- Job: keeps two ball bearings in their seat, so that the lead screw of a small vertical lift can't rise.
- Datum: the screw's axis, on the top face of the bearing block.
- Bearings: 8 × 22 × 7 mm, stacked, the upper one flush with the block's top. The outer rings' faces measure about 19 to 22 mm across; the inner rings, up to 12.5 mm, turn.
- Screw: 10 mm across above the block, turning.
- Block: top face reaches 32 mm to each side, 26 mm to the front and 22 mm to the rear. It has two M3 threads, 6 mm deep, 16 mm left and right of the axis.
- Load: 300 N upward through the outer rings; this allows for a well-greased screw.
- Indoors, dry. 100 a year.

The part only has to hold down an outer ring and leave everything that turns alone. A flat plate does that, so it is laser-cut from 3 mm 5052 sheet with no further machining.

The middle hole is 19 mm. It overlaps the 22 mm ring by 1.5 mm all round and stays more than 3 mm clear of the inner ring.

Two screws are given, so the outline is a rounded diamond, about 46 × 35 mm, widest beside the hole where it bends most. There, two webs of 8 mm remain. With 150 N at each screw and the ring's load between them, the bending moment is about 150 × 9.5 = 1,430 N mm. On 16 × 3 mm this gives 59 MPa, less than a third of the sheet's yield.

The 3.4 mm screw holes let the plate settle on the ring. Its position doesn't matter, because the block's bore centres the bearings.

The part in CadQuery (millimetres):

```python
"""Bearing retainer."""

import cadquery as cq

CLEAR = {2: 2.2, 2.5: 2.9, 3: 3.4, 4: 4.5, 5: 5.5}
RETAINER_T, RETAINER_SCREWS = 3, [(-16, 0), (16, 0)]


retainer = (
    cq.Workplane("XY")
    .polyline([(-26, 0), (0, -21), (26, 0), (0, 21)])
    .close()
    .extrude(RETAINER_T)
    .edges("<X or >X")
    .fillet(5)
    .edges("<Y or >Y")
    .fillet(12)
)
retainer = (
    retainer.faces(">Z")
    .workplane(origin=(0, 0, RETAINER_T))
    .hole(19)
    .pushPoints(RETAINER_SCREWS)
    .hole(CLEAR[3])
)

result = retainer
```
